Four posts carry the heavy table of a machine cabinet. Datum: the post's foot is z = 0.

It stands on a 10 mm steel plate, and the table rests at z = 748. Horizontal rails, 40 mm square outside, are welded to two neighbouring faces, from z = 0 to 40 and from 708 to 748. A levelling foot's M16 stud comes up through the plate on the post's axis and reaches z = 48. An end panel is screwed to the inner face, on its middle line, with M5 at z = 94, 374 and 654; the panel comes off for service, and nobody can hold a nut behind it.

If the cabinet rocks on two feet, one post takes 2.5 kN. Everything is painted after welding, indoors. That makes 240 posts a year.

Square tube of 40 x 40 x 3 mm, sawn to 748 mm, meets the rails flush, so every joint is a plain weld. It has to be hollow for the levelling stud; inside are 34 mm for an M16.

Strength is no issue: 2.5 kN on 431 mm² is 6 MPa. The 3 mm wall is there for the welds, and the closed section keeps the frame from racking.

A 3 mm wall holds too little thread for a panel that comes off often. So the inner face has three 7 mm holes for M5 blind rivet nuts, which are set from outside. They go through that one wall only. Mild steel welds and paints easily.

The model, in build123d:

```python
"""Corner post."""

from collections import namedtuple
from build123d import *

PX = (1, 0, 0)
NX = (-1, 0, 0)
PY = (0, 1, 0)
CUT = Mode.SUBTRACT
LOW = (Align.CENTER, Align.CENTER, Align.MIN)
Bolts = namedtuple("Bolts", "size length grip way points head", defaults=["Cap"])


def facing(at, way, x=None):
    """The place at that point whose z axis points along way."""
    return Location(Plane(Vector(at), x_dir=x or (PY if abs(Vector(way).X) > 0.9 else PX), z_dir=way))


def shifted(bolts, place):
    """The same joint, in the coordinates of the unit in which its own unit stands at that place."""
    way = (place * Pos(bolts.way)).position - place.position
    return bolts._replace(way=tuple(way), points=[tuple((place * Pos(p)).position) for p in bolts.points])


def boss(d, points, way, length, mode=Mode.ADD):
    with Locations(*[facing(p, way) for p in points]):
        Cylinder(d / 2, length, align=LOW, mode=mode)


def bore(d, points, way, length):
    boss(d, points, way, length, CUT)


RIVET_HEAD = 1
RIVET_HOLE = 7


def points_below(bolts, depth):
    """The points of the joint, so far into the piece that takes its screws."""
    return [Vector(p) - Vector(bolts.way) * depth for p in bolts.points]


def rivet_holes(bolts, wall):
    """The joint's points lie on the rivet nuts' heads."""
    bore(RIVET_HOLE, points_below(bolts, RIVET_HEAD + wall), bolts.way, wall)


TABLE_TOP, TABLE_T = 865, 12
TUBE = 40
TUBE_WALL = 3
TUBE_R = 4
PANEL_T = 1.5


def make_tube(length):
    with BuildPart() as tube:
        with BuildSketch():
            RectangleRounded(TUBE, TUBE, TUBE_R)
            RectangleRounded(TUBE - 2 * TUBE_WALL, TUBE - 2 * TUBE_WALL, TUBE_R - TUBE_WALL, mode=CUT)
        extrude(amount=length)
    return tube.part


WIDTH = 880
FRAME_Z = (105, TABLE_TOP - TABLE_T)
OPENING_Z = (FRAME_Z[0] + TUBE, FRAME_Z[1] - TUBE)
POST_X, INNER_X = (WIDTH - TUBE) / 2, WIDTH / 2 - TUBE
END_PANEL_BOLTS = Bolts(5, 16, PANEL_T, NX, [(INNER_X - RIVET_HEAD, TUBE / 2, sum(OPENING_Z) / 2 + k * 280) for k in (-1, 0, 1)], "Button")

with BuildPart() as post:
    add(make_tube(FRAME_Z[1] - FRAME_Z[0]))
    rivet_holes(shifted(END_PANEL_BOLTS, Pos(-POST_X, -TUBE / 2, -FRAME_Z[0])), TUBE_WALL)

result = post.part
```
